Behind the 0.2 mm membrane of a spin filter, this part must carry 1.6 MPa over a window 5 mm wide and 65 mm² in area, about 100 N, and let the filtrate run out at the foot. With heights taken up the joint face from its foot, the membrane lies on the floor of a recess in a clear ABS body, 0.8 mm deep, 6.5 mm wide and 17.3 mm high at its mouth, with sides sloping 6°; the flat face round it ends at 18.3 mm, and the window spans 2.4 to 16.5 mm. The joined parts slide into a tube bore Ø8.9 mm at the foot and Ø9.3 mm at 22.2 mm up, whose axis meets the face at the middle of its foot and leans 5° from it toward the body going up, and they meet water, buffers and 70% ethanol; the yearly need is 1,000,000.

Since the load pushes the plate off the body, it is made of the same clear ABS and welded on ultrasonically. An energy director 0.6 mm wide and 0.3 mm high runs round the sides and top.

A tongue 0.6 mm deep fills the recess behind the membrane. Eight drains cross it lengthwise, 0.3 mm wide at 0.6 mm pitch and open at the foot. Over each one the membrane bends with only 1.6 × 0.3² / (2 × 0.2²) = 1.8 MPa.

A flat plate 1 mm thick, with 1.3 mm left under the drains, would carry 8 N·mm per mm of height between the welds, or 6 × 8 / 1.3² = 28 MPa. Seven cross ribs, 1.1 mm thick, stiffen it and fill out the round shank without a thick lump of plastic. They leave a flat round them for the welding horn.

It is injection moulded in two halves parted on the weld face, with drains and ribs drafted for the pull.

The part in FreeCAD (millimetres):

```python
"""Backing plate. Its weld face is y = 0."""

from math import radians, sqrt, tan
import FreeCAD as App
import Part
from FreeCAD import Vector

DRAFT = tan(radians(0.5))
EDGE_R = 0.3
SHANK_L = 22.2
SHANK_D = 8.9
LEAN = 5
RECESS = 0.8
WINDOW_W, WINDOW_TOP, WINDOW_R = 5, 16.5, 0.8  # 0.65 cm2 of membrane
MEMBRANE_T, BORDER = 0.2, 0.6  # the border is heat-sealed to the land
PLATE_H = 18.2
PLATE_T = 1
RIBS, RIB_T, RIB_PITCH, RIB_Z, RIB_W, RIB_R = 7, 1.1, 2.4, 1.6, 5.8, 0.25  # the weld horn bears on the flat round them
DRAINS, DRAIN_W, DRAIN_PITCH = 8, 0.3, 0.6
DIRECTOR_W, DIRECTOR_H, DIRECTOR_OUT = 0.6, 0.3, 1.2  # energy director of the weld
TONGUE_H, TONGUE_TAPER = RECESS - MEMBRANE_T, LEAN + 1
X_AXIS = Vector(1, 0, 0)


def shank_r(z):
    return SHANK_D / 2 - (SHANK_L - z) * DRAFT


def rounded(width, height, r, y, z):
    """A rounded rectangle, upright at y, with its centre at the height z."""
    dx, dy = width / 2 - r, height / 2 - r
    centres = [(dx, dy), (-dx, dy), (-dx, -dy), (dx, -dy)]
    arcs = [
        Part.makeCircle(r, Vector(cx, cy, 0), Vector(0, 0, 1), 90 * i, 90 * i + 90)
        for i, (cx, cy) in enumerate(centres)
    ]
    edges = []
    for arc, following in zip(arcs, arcs[1:] + arcs[:1]):
        edges += [arc, Part.makeLine(arc.Vertexes[-1].Point, following.Vertexes[0].Point)]
    wire = Part.Wire(edges)
    wire.Placement = App.Placement(Vector(0, y, z), App.Rotation(X_AXIS, 90))
    return wire


def arch(grow, y):
    """An outline round the window's sides and top, which runs out below the foot."""
    return rounded(WINDOW_W + 2 * grow, 2 * (WINDOW_TOP + grow), WINDOW_R + grow, y, 0)


def tongue(depth):
    """The plate's tongue. Its sloping sides lead the plate to its place."""
    foot = arch(BORDER + depth * tan(radians(TONGUE_TAPER)), 0)
    return Part.makeLoft([foot, arch(BORDER, -depth)], True, True)


# flange
inset = PLATE_T * tan(radians(1))
plate = Part.makeWedge(
    -SHANK_D / 2, 0, 0, inset, -SHANK_D / 2 + inset,
    SHANK_D / 2, PLATE_T, PLATE_H, PLATE_H - inset, SHANK_D / 2 - inset,
)

# ribs
rib_l = SHANK_D / 2
inset = rib_l * tan(radians(1))
ribs = []
for i in range(RIBS):
    z = RIB_Z + i * RIB_PITCH
    root = rounded(RIB_W, RIB_T, EDGE_R, PLATE_T, z)
    tip = rounded(RIB_W - 2 * inset, RIB_T - 2 * inset, EDGE_R - inset, PLATE_T + rib_l, z)
    ribs.append(Part.makeLoft([root, tip], True, True))
plate = plate.multiFuse(ribs).removeSplitter()
rib_roots = [
    e for e in plate.Edges
    if all(abs(v.Y - PLATE_T) < 1e-5 for v in e.Vertexes) and e.Length < RIB_W
]
plate = plate.makeFillet(RIB_R, rib_roots)

# energy director, as moulded: it melts into the play round the tongue, and the faces meet
crest = arch(DIRECTOR_OUT, -DIRECTOR_H)
outer = Part.makeLoft([arch(DIRECTOR_OUT + DIRECTOR_W / 2, 0), crest], True, True)
inner = Part.makeLoft([arch(DIRECTOR_OUT - DIRECTOR_W / 2, 0), crest], True, True)
director = outer.cut(inner)

plate = plate.multiFuse([tongue(TONGUE_H), director]).removeSplitter()  # the tongue backs the membrane and its seal

# drains, open at the foot
drains = []
narrow = DRAIN_W / 2 - DRAIN_W / tan(radians(80))
for i in range(DRAINS):
    x = (i - (DRAINS - 1) / 2) * DRAIN_PITCH
    profile = Part.makePolygon([
        Vector(x - DRAIN_W / 2, -TONGUE_H, 0),
        Vector(x + DRAIN_W / 2, -TONGUE_H, 0),
        Vector(x + narrow, -TONGUE_H + DRAIN_W, 0),
        Vector(x - narrow, -TONGUE_H + DRAIN_W, 0),
        Vector(x - DRAIN_W / 2, -TONGUE_H, 0),
    ])
    drains.append(Part.Face(profile).extrude(Vector(0, 0, WINDOW_TOP)))
plate = plate.cut(drains)

shank = Part.makeCone(shank_r(0), shank_r(SHANK_L), SHANK_L).rotated(Vector(), X_AXIS, LEAN)
plate = plate.common(shank)  # it completes the round shank

above = Part.makeBox(2 * SHANK_D, 2 * SHANK_D, SHANK_L, Vector(-SHANK_D, -SHANK_D, 0))
plate = plate.common(above.rotated(Vector(), X_AXIS, -1))  # draft on the tongue's foot

result = plate.removeSplitter()
Part.show(result)
```
